Each side of our robot rides on a swinging arm with a drive wheel behind its pivot and a caster ahead. It swings 3 degrees either way. Yearly need: 400.

From the pivot, rearward and up:

- Pivot: a welded tube, 42 mm outside.
- Axle at (180, 5). The motor bolts on inside (70 mm pilot, four M6 on 90), the wheel's reducer outside (70 mm pilot, eight M8 on 108).
- Caster: a welded pad 96 mm long, top at 27, centred 165 ahead of the pivot. The swivel sits 42.5 mm inboard of the arm's middle and takes 2.3 kN.
- Tyre: 55.5 mm outboard of the arm's middle, 1.7 kN.
- Stops: 20 mm round buffers at 295, their faces at -38 and +44.
- Floor of the frame: -53, but open from 80 to 280 rearward. Two ribs cross the fork on it, 16 to 24 mm ahead of the pivot and behind it, with their tops at -37.

The arm runs in a fork with 55 mm between its walls, tube included.

Both wheels load the arm off its plane, so it is twisted as well as bent. I use one flat 15 mm S235 plate: it can be laser-cut, bored and welded to tube and pad. Behind the pad it is 42 mm deep; there the caster's 2.3 kN x 42.5 mm = 98 Nm gives about 40 MPa of shear.

A 130 mm boss surrounds the axle and leaves 6.5 mm of rim outside the reducer's holes. One 70 mm bore centres both motor and reducer, so they share an axis. The motor's M6 threads are in the plate, and the reducer's screws pass through 9 mm holes.

The tail is 50 mm deep, from -22 to +28. That leaves 16 mm to each buffer, which is 3 degrees at its far edge, 305 mm from the pivot. The belly at -32 clears the floor and the fork's ribs through the swing; the ribs are the nearer, 5 mm away at rest and 3.7 mm at 3 degrees. A slot of 62 x 38 mm lies between pivot and axle. The tube's hole has 0.3 mm of play for welding.

The part in CadQuery (millimetres):

```python
"""Side rocker. x runs rearward and y up, both from the pivot."""

import math
import cadquery as cq


def sin(angle):
    return math.sin(math.radians(angle))


def cos(angle):
    return math.cos(math.radians(angle))


def tan(angle):
    return math.tan(math.radians(angle))


def ring(radius, count, start=0, about=(0, 0)):
    """Points evenly spaced on a circle."""
    return [(about[0] + radius * cos(start + 360 * k / count), about[1] + radius * sin(start + 360 * k / count)) for k in range(count)]


def around(centres, points):
    return [(x + u, y + v) for x, y in centres for u, v in points]


CLEAR = {3: 3.4, 4: 4.5, 5: 5.5, 6: 6.6, 8: 9}  # clearance holes
LEAD_IN = 0.5
SLIP = 0.3  # play of the cut hole round the pivot tube
AXLE_Z = 90
CARRIER_SCREWS = ring(54, 8, 22.5)
BIG = dict(pilot=70, screws=ring(45, 4, 45), m=6)
BASE_Z = 26
BASE_T = 6
FLOOR = BASE_Z + BASE_T
DECK_Z = 144
ROCKER_T = 15
ROCK = 3
PIVOT_Y = 180
PIVOT_Z = 85
TUBE_D = 42
FRONT_CASTER_Y = 345
CASTER_HIGH = 100
CASTER_PAD_T = 12
PAD_TOP = CASTER_HIGH + CASTER_PAD_T
BUFFER_D, BUFFER_HIGH, NEAR_BUFFER, TAIL_Y = 20, 15, 105, 115
BELLY_Z = FLOOR + BUFFER_HIGH + round((NEAR_BUFFER + BUFFER_D / 2) * tan(ROCK), 1)
TAIL_PLAY = BUFFER_HIGH + round((PIVOT_Y + TAIL_Y + BUFFER_D / 2) * tan(ROCK), 1)
ROCKER_AXLE, AXLE_BOSS_D = (PIVOT_Y, AXLE_Z - PIVOT_Z), 130
ROCKER_WINDOW, ROCKER_WINDOW_AT = (62, 38), (69, 11)

nose, heel, knee, tail = -FRONT_CASTER_Y - 45, -FRONT_CASTER_Y + 50, -PIVOT_Y - 30, TAIL_Y + 15
low, high = FLOOR + TAIL_PLAY, DECK_Z - TAIL_PLAY
corners = [(nose, PAD_TOP), (heel, PAD_TOP), (knee, BELLY_Z), (0, BELLY_Z), (0, low), (tail, low), (tail, high), (0, high), (0, 132), (heel, PAD_TOP + 42), (nose, PAD_TOP + 18)]

rocker = (
    cq.Workplane("XY", origin=(0, 0, -ROCKER_T / 2))
    .polyline([(y + PIVOT_Y, z - PIVOT_Z) for y, z in corners])
    .close()
    .extrude(ROCKER_T)
    .moveTo(*ROCKER_AXLE)
    .circle(AXLE_BOSS_D / 2)
    .extrude(ROCKER_T)
)
rocker = (
    rocker.edges("|Z")
    .filter(lambda e: e.Center().x > nose + PIVOT_Y + 1 and abs(e.Center().y - PAD_TOP + PIVOT_Z) > 0.1)
    .fillet(6)
)
rocker = (
    rocker.faces(">Z")
    .workplane(origin=(0, 0, 0))
    .pushPoints([ROCKER_WINDOW_AT])
    .slot2D(*ROCKER_WINDOW)
    .cutThruAll()
    .pushPoints([(0, 0)])
    .hole(TUBE_D + SLIP)
    .pushPoints([ROCKER_AXLE])
    .hole(BIG["pilot"])
    .pushPoints(around([ROCKER_AXLE], BIG["screws"]))
    .hole(BIG["m"])
    .pushPoints(around([ROCKER_AXLE], CARRIER_SCREWS))
    .hole(CLEAR[8])
)
rocker = (
    rocker.faces(">Z")
    .edges("%CIRCLE")
    .filter(lambda e: abs(2 * e.radius() - BIG["pilot"]) < 0.01)
    .chamfer(LEAD_IN)
)

result = rocker
```
